Small rubber tyres drive sheets of paper by their margin. Each needs a hub that joins it to its shaft.

Measured from the face of a guide wall, in mm:
- The shaft is 4.98 across and sticks out 24.1. The last 7.5 has a flat. A bush flange around it stands 1.0 proud of the wall.
- The tyre is 10 wide with a 10.7 bore, and must sit from 1.3 to 11.3.
- A plate, lifted out for service, lies over the shaft from 15.2 outward, its underside 5.95 above the shaft's axis.
- Torque on the shaft: 0.36 N m in use, 0.75 at most.
- Dealers replace tyres, so the hub must come off the shaft with a hand tool and go back to the same place.
- 600 hubs a year.

The plate above limits the diameter. At 11 the hub clears it by 0.45; at 12 it would touch. That also suits the tyre, whose 10.7 bore stretches by 0.3 and grips.

The length is 23. One end is then level with the shaft's end, which is how the fitter finds the place again, and the other runs 0.1 clear of the bush. The tyre sits at the wall end.

An M3 set screw, 4 from the outer end, bears on the shaft's flat. It lies clear of the tyre and can be reached once the plate is out. The wall there is 3 thick, which takes a 3 long screw without a proud head.

The hub is turned from 6061 aluminium bar and reamed to 5, so that the tyre runs true. The thread is tapped in a jig.

The part in CadQuery (millimetres):

```python
"""Roller hub. Z = 0 is its outer end, 24.1 from the guide wall's face, and Z rises toward the wall."""

import cadquery as cq

LEAD_IN = 0.4
HUB_L, HUB_D = 23, 11


def chamfered(d, z0, z1, edge=LEAD_IN):
    """Corners of a cylinder whose two edges are broken."""
    return [(d / 2 - edge, z0), (d / 2, z0 + edge), (d / 2, z1 - edge), (d / 2 - edge, z1)]


def bore(d, z0, z1, edge=0.3):
    """Corners of a through bore with lead-ins, from the top down."""
    return [(d / 2 + edge, z1), (d / 2, z1 - edge), (d / 2, z0 + edge), (d / 2 + edge, z0)]


HUB_SET_Z = 4

hub = (
    cq.Workplane("XZ")
    .polyline(chamfered(HUB_D, 0, HUB_L) + bore(5, 0, HUB_L))
    .close()
    .revolve(360, (0, 0), (0, 1))
)
set_hole = cq.Workplane("YZ").center(0, HUB_SET_Z).circle(3 / 2).extrude(HUB_D)

result = hub.cut(set_hole)
```
